A vial tray hangs beside an instrument, and this is the housing that carries it. Datum: the arm's vertical swing axis and the top of the instrument's cover, with x toward the instrument, whose side is at x 135. It stands on that cover, held at (207, -85), (179, 40) and (195, 118) mm. At a height of 30 mm it takes, from below, a bearing housing with a 32 mm spigot on the axis and a 42 mm square motor with a 22 mm pilot at (0, 54). A round vial plate, 298 mm across, rests on it at 45 mm height, on four points at 100 mm radius. The swing's home sensor is screwed on top at (0, -50), at 33 mm height, and its lead goes down at (14, -66). A board 130 x 56 mm hangs beneath, centred on (92, 15), and all drives and wiring must be enclosed. The tray weighs 3 kg in all; 30 N may press on its far rim. 3,000 a year.

The load hangs far out: 30 N at the far rim and the tray's weight give about 12.5 N m where the legs meet the instrument's edge. Three legs carry it, each a hollow channel 14 mm wide and some 33 mm deep at the root, so the stress there is only about 4 MPa if they share evenly.

Legs, plate, box and bosses come out of one mould in flame-retardant PC-ABS. A 3 mm plate carries bearing and motor side by side, which fixes their gear centres in one piece. Under it a box 179 x 217 mm and 41 mm deep encloses motor and board. Its walls taper from 3.3 to 2.5 mm, and its root has a 1.5 mm radius.

The round rim is cut off at x 134, just clear of the instrument's side. Four bosses lift the vial plate, four hold the board, and four take threaded inserts for a floor that is opened for service. A small one under the plate takes the home sensor's screw.

The part in build123d (millimetres):

```python
"""Tray base. x and y start at the swing axis, z at the bench: the top of the instrument's cover is at z 425."""

import math
from build123d import *

WALL = 3
SMALL_WALL = 2.5
DRAFT = 1
RIB_DRAFT = 0.6
CORNER_R = 2.5
THIN = 1
CLEAR = 4.6
BOSS = 8
BOSS_PILOT = 3.3
S_PILOT = 2.3
S_BOSS = 6
XS_PILOT = 1.7  # ST2.2
INSERT_BOSS = (9, 4.95)  # for an M4 heat-set insert, which takes a 5 mm hole
M3_CLEAR = 3.4
BOARD_T = 1.6
SHOULDER_Z = 425
SAMPLER_HOLES = (122, 48)
TRAY_R = 149
TRAY_PLATE_Z, TRAY_BASE_Z, BOX_X, BOX_Y, BOX_Z = (465, 477), (455, 458), (-45, 134), (-92, 125), 414
LEGS = ((-85, 207), (40, 179), (118, 195))  # y of each leg, x of its screw
LEG_W, LEG_PAD = 14, 4
MODULE = 1
WHEEL_TEETH = 90
PINION_TEETH = 18
PINION_AT = (0, MODULE * (WHEEL_TEETH + PINION_TEETH) / 2)
HOUSING_PCD = 40
TRAY_BOARD_AT = (92, 15)
NEMA17 = (42, 34, 31, 3, 22, 5)
WAYS = {"+x": (1, 0, 0), "-x": (-1, 0, 0), "+y": (0, 1, 0), "-y": (0, -1, 0), "+z": (0, 0, 1), "-z": (0, 0, -1)}


def about(middle, size):
    return (middle - size / 2, middle + size / 2)


def inset(span, by):
    return (span[0] + by, span[1] - by)


def polar(r, angle, centre=(0, 0)):
    return (centre[0] + r * math.cos(math.radians(angle)), centre[1] + r * math.sin(math.radians(angle)))


def corners(centre, size):
    return [(u, v) for u in about(centre[0], size[0]) for v in about(centre[1], size[1])]


def poly(*points, r=0):
    face = Face(Wire.make_polygon([Vector(*p) for p in points]))
    return face.fillet_2d(r, face.vertices()) if r else face


def rect(u, v, r=0):
    return poly((u[0], v[0]), (u[1], v[0]), (u[1], v[1]), (u[0], v[1]), r=r)


def disc(d, at=(0, 0)):
    return Face(Wire.make_circle(d / 2, Plane((*at, 0))))


def prism(axis, outline, start, end, draft=0):
    """An outline drawn across the axis (x: y, z; y: x, z; z: x, y), extruded from start to end and narrowing by the draft."""
    along = Vector(WAYS["+" + axis])
    plane = Plane(along * start, x_dir=(0, 1, 0) if axis == "x" else (1, 0, 0), z_dir=along * math.copysign(1, end - start))
    if plane.y_dir.dot(Vector(0, 1, 0) if axis == "z" else Vector(0, 0, 1)) < 0:
        outline = outline.mirror(Plane.XZ)
    outline = outline if outline.normal_at().Z > 0 else -outline
    rise = Vector(0, 0, abs(end - start))
    return plane.location * (Solid.extrude_taper(outline, rise, draft) if draft else Solid.extrude(outline, rise))


def pad(axis, outlines, start, end, draft=0, mode=Mode.ADD):
    add([prism(axis, o, start, end, draft) for o in (outlines if isinstance(outlines, list) else [outlines])], mode=mode)


def pocket(axis, outlines, start, end, draft=0):
    pad(axis, outlines, start, end, draft, Mode.SUBTRACT)


def crowned(axis, outline, rim, top, r, draft=DRAFT):
    """A drafted prism with the edges of its top rounded."""
    solid = prism(axis, outline, rim, top, draft)
    roof = solid.faces().sort_by(Axis((0, 0, 0), WAYS["+" + axis]))[-1 if top > rim else 0]
    return solid.fillet(r, roof.edges()) if r else solid


def softened(core, axis, rim, r):
    """The shape of a hollow with all its edges rounded, but for those at its open side."""
    along = Vector(WAYS["+" + axis])
    return core.fillet(r, [edge for edge in core.edges() if abs((edge @ 0.5).dot(along) - rim) > 0.01]) if r else core


def fix(way, points):
    """Places of screws: the face under the head, with the shank pointing that way."""
    return [Plane(p, z_dir=-Vector(WAYS[way])).location for p in points]


def holes(places, d, start=-1, end=6):
    """Holes on the screws' axes, between two depths under their heads."""
    add([p * Pos(0, 0, -end) * Solid.make_cylinder(d / 2, end - start) for p in places], mode=Mode.SUBTRACT)


def posts(places, d, tip, root, mode=Mode.ADD, draft=RIB_DRAFT):
    """Drafted pillars on the screws' axes, d across at the tip; tip and root are depths under the heads."""
    length = abs(root - tip)
    pillar = Solid.make_cone(d / 2, d / 2 + length * math.tan(math.radians(draft)), length)
    add([p * Pos(0, 0, -tip) * Rot(180 * (root > tip), 0, 0) * pillar for p in places], mode=mode)


def cored(places, d, mouth, end):
    """Drafted holes, d across a little inside their mouth."""
    posts(places, d + 0.1 - 2 * abs(end - mouth) * math.tan(math.radians(RIB_DRAFT)), end, mouth, Mode.SUBTRACT)


def bosses(places, tip, root, d=BOSS, pilot=BOSS_PILOT):
    """Screw bosses, cored down to the wall that they stand on; root is that wall's inner face."""
    posts(places, d, tip, root + 0.5)
    cored(places, pilot, tip - 0.1, root)


LEG_SCREWS = fix("-z", [(x, y, SHOULDER_Z + LEG_PAD) for y, x in LEGS])
TRAY_PLATE_SCREWS = fix("-z", [(*polar(100, 45 + 90 * k), TRAY_PLATE_Z[1] - 4) for k in range(4)])
TRAY_FLOOR_SCREWS = fix("+z", [(x, y, BOX_Z) for x in inset(BOX_X, 12) for y in inset(BOX_Y, 14)])
HOUSING_SCREWS = fix("-z", [(*polar(HOUSING_PCD / 2, 30 + 120 * k), TRAY_BASE_Z[1]) for k in range(3)])
SWING_MOTOR_SCREWS = fix("-z", [(*p, TRAY_BASE_Z[1]) for p in corners(PINION_AT, (NEMA17[2],) * 2)])
TRAY_BOARD_SCREWS = fix("+z", [(*p, TRAY_BASE_Z[0] - 10 - BOARD_T) for p in corners(TRAY_BOARD_AT, SAMPLER_HOLES[::-1])])
SWING_HOME_SCREWS = fix("-z", [(0, -50, TRAY_BASE_Z[1] + 3)])


def leg_blank(y, screw_x, by):
    ends = (TRAY_BASE_Z[1] + 1, SHOULDER_Z)[::-1 if by else 1]
    return prism("z", rect((BOX_X[1] - 2 + by, screw_x - 7 - by), about(y, LEG_W - 2 * by)), *ends, RIB_DRAFT)


def leg_pad(y, screw_x):
    return rect((screw_x - 9, screw_x + 7), about(y, LEG_W - 1), 2)


def leg_slope(screw_x, by):
    """What lies over a leg's back, seen from the front."""
    tip = screw_x - 7
    return poly((BOX_X[1] - 4, TRAY_BASE_Z[1] - 1.2 * by), (BOX_X[1] + 1, TRAY_BASE_Z[1] - 1.2 * by), (tip - 8 * (screw_x < 190), SHOULDER_Z + 7 - 1.2 * by), (tip + 1, SHOULDER_Z + 6 - 1.2 * by),
                (tip + 1, TRAY_BASE_Z[1] + 2), (BOX_X[1] - 4, TRAY_BASE_Z[1] + 2))


def leg_body(y, screw_x, by):
    """One of the three legs that stand on the instrument's cover, set in by that much."""
    with BuildPart() as leg:
        add(leg_blank(y, screw_x, by))
        pocket("y", leg_slope(screw_x, by), y - LEG_W, y + LEG_W)
        if by:
            fillet(leg.edges().sort_by(SortBy.LENGTH)[-2:], by / 2)
    return leg.part


TRAY_WAY = (14, -66)

(low, top), r = TRAY_BASE_Z, WALL / 2
with BuildPart() as base:
    pad("z", disc(2 * TRAY_R), low, top + 4, DRAFT)
    add(crowned("z", disc(2 * TRAY_R - 5), top + 4, top, SMALL_WALL / 2), mode=Mode.SUBTRACT)
    pocket("z", rect((BOX_X[1], TRAY_R + 1), (-TRAY_R, TRAY_R)), low - 1, top + 5)
    pad("z", rect(BOX_X, BOX_Y, CORNER_R), low, top)
    pad("z", rect(BOX_X, BOX_Y, CORNER_R), low, BOX_Z, RIB_DRAFT)
    fillet(base.edges().sort_by_distance((BOX_X[0], 0, low))[0], r)  # all round the box's root
    add(softened(prism("z", rect(inset(BOX_X, SMALL_WALL + 0.4), inset(BOX_Y, SMALL_WALL + 0.4)), BOX_Z, low, RIB_DRAFT), "z", BOX_Z, r), mode=Mode.SUBTRACT)
    for y, x in LEGS:
        add(leg_body(y, x, 0))
        pad("z", leg_pad(y, x), SHOULDER_Z, SHOULDER_Z + LEG_PAD)
        add(leg_body(y, x, SMALL_WALL), mode=Mode.SUBTRACT)
    on_box = base.edges().filter_by(GeomType.LINE).filter_by_position(Axis.X, BOX_X[1] - 0.5, BOX_X[1])
    fillet(on_box.filter_by_position(Axis.Z, *about((low + SHOULDER_Z) / 2, 1)), 1)  # the legs' roots
    holes(LEG_SCREWS, CLEAR, 0, 5)
    bosses(TRAY_FLOOR_SCREWS, THIN, low - BOX_Z, *INSERT_BOSS)
    bosses(TRAY_BOARD_SCREWS, BOARD_T, 10 + BOARD_T, S_BOSS, S_PILOT)
    bosses(TRAY_PLATE_SCREWS, WALL, TRAY_PLATE_Z[1] - 4 - top)
    pocket("z", [disc(32.2), disc(NEMA17[4] + 0.3, PINION_AT), disc(6, TRAY_WAY)], low - 1, top + 1)
    holes(HOUSING_SCREWS + SWING_MOTOR_SCREWS, M3_CLEAR)
    posts(SWING_HOME_SCREWS, 5, 9.5, 5)
    holes(SWING_HOME_SCREWS, XS_PILOT, 0, 10)

result = base.part
```
